- Carries 200 A from a sprung contact cage to a terminal, inside a plug.
- Datum: the front rim, x = 0, +x inwards.
- Terminal: flat face at x = 21.5 with an M4 thread on the axis. The screw (head 7.6) and a conical washer (8.2 × 0.8) go in from the front.
- Cage: 14.3 long, grips a 9.4 bore, and needs a stop behind it. A ring in front, at x = −0.1, traps it.
- An 8 mm pin enters to x = 8.5 and its 7.6 cap to x = 16.5; the screw's head must stay beyond that.
- Housing bore: 11.7 at x = 21.5, widening to 12.1 at x = 0. The cage has to stay within 0.1 mm of the bore's axis.
- Up to 125 °C; 5 kA for 20 ms.
- 100,000 a year; copper waste matters to cost.

A deep cup turned from solid would send more than half its copper to swarf. I cold form it from ETP copper wire, pierce the floor, and turn only the mouth and the cage's seat, where fit matters. Then it is silver plated.

The tube is 11.5 outside. Behind the cage the bore is 8.4, which passes the 8.2 washer and leaves 48 mm² of copper. Round the cage the bore is 9.4 for 14.5 mm, leaving 34 mm², and the step between the two bores is the cage's stop.

The floor is 1.6 thick with a 4.5 hole. With the washer on it, the screw's head ends at x = 16.9, 0.4 mm clear of the cap.

The housing's bore widens towards the front, where the sleeve would be loose. A collar 11.9 in diameter and 2 long brings the gap there to about 0.07 mm a side.

The part in CadQuery (millimetres):

```python
"""Socket sleeve. Holds the cage; its floor is screwed to the terminal's flat"""

import cadquery as cq

PLAY = 0.1  # a side, at the narrow end of a moulded fit
EDGE, BLEND = 0.3, 0.6  # small chamfers and roundings
SLEEVE_D, SLEEVE_BORE, SLEEVE_FRONT, SLEEVE_WELL_D, SLEEVE_FLOOR, SLEEVE_HOLE = 11.5, 9.4, -10, 8.4, 1.6, 4.5  # for the 8 mm pin
SLEEVE_COLLAR_D, SLEEVE_COLLAR_L = 11.9, 2  # centres its mouth in the nose's drafted bore
CAGE_L = 14.3
CAGE_ROOM = CAGE_L + 2 * PLAY
FLAT_X = 11.5
SLEEVE_L = FLAT_X - SLEEVE_FRONT

outer, collar, bore, floor = SLEEVE_D / 2, SLEEVE_COLLAR_D / 2, SLEEVE_BORE / 2, SLEEVE_L - SLEEVE_FLOOR

result = (
    cq.Workplane("XZ")
    .polyline([
        (0, bore + 2 * PLAY), (0, collar), (SLEEVE_COLLAR_L, collar), (SLEEVE_COLLAR_L + BLEND, outer),
        (SLEEVE_L - EDGE, outer), (SLEEVE_L, outer - EDGE), (SLEEVE_L, SLEEVE_HOLE / 2),
        (floor, SLEEVE_HOLE / 2), (floor, SLEEVE_WELL_D / 2), (CAGE_ROOM, SLEEVE_WELL_D / 2), (CAGE_ROOM, bore), (2 * PLAY, bore),
    ])
    .close()
    .revolve(360, (0, 0, 0), (1, 0, 0))
)
```
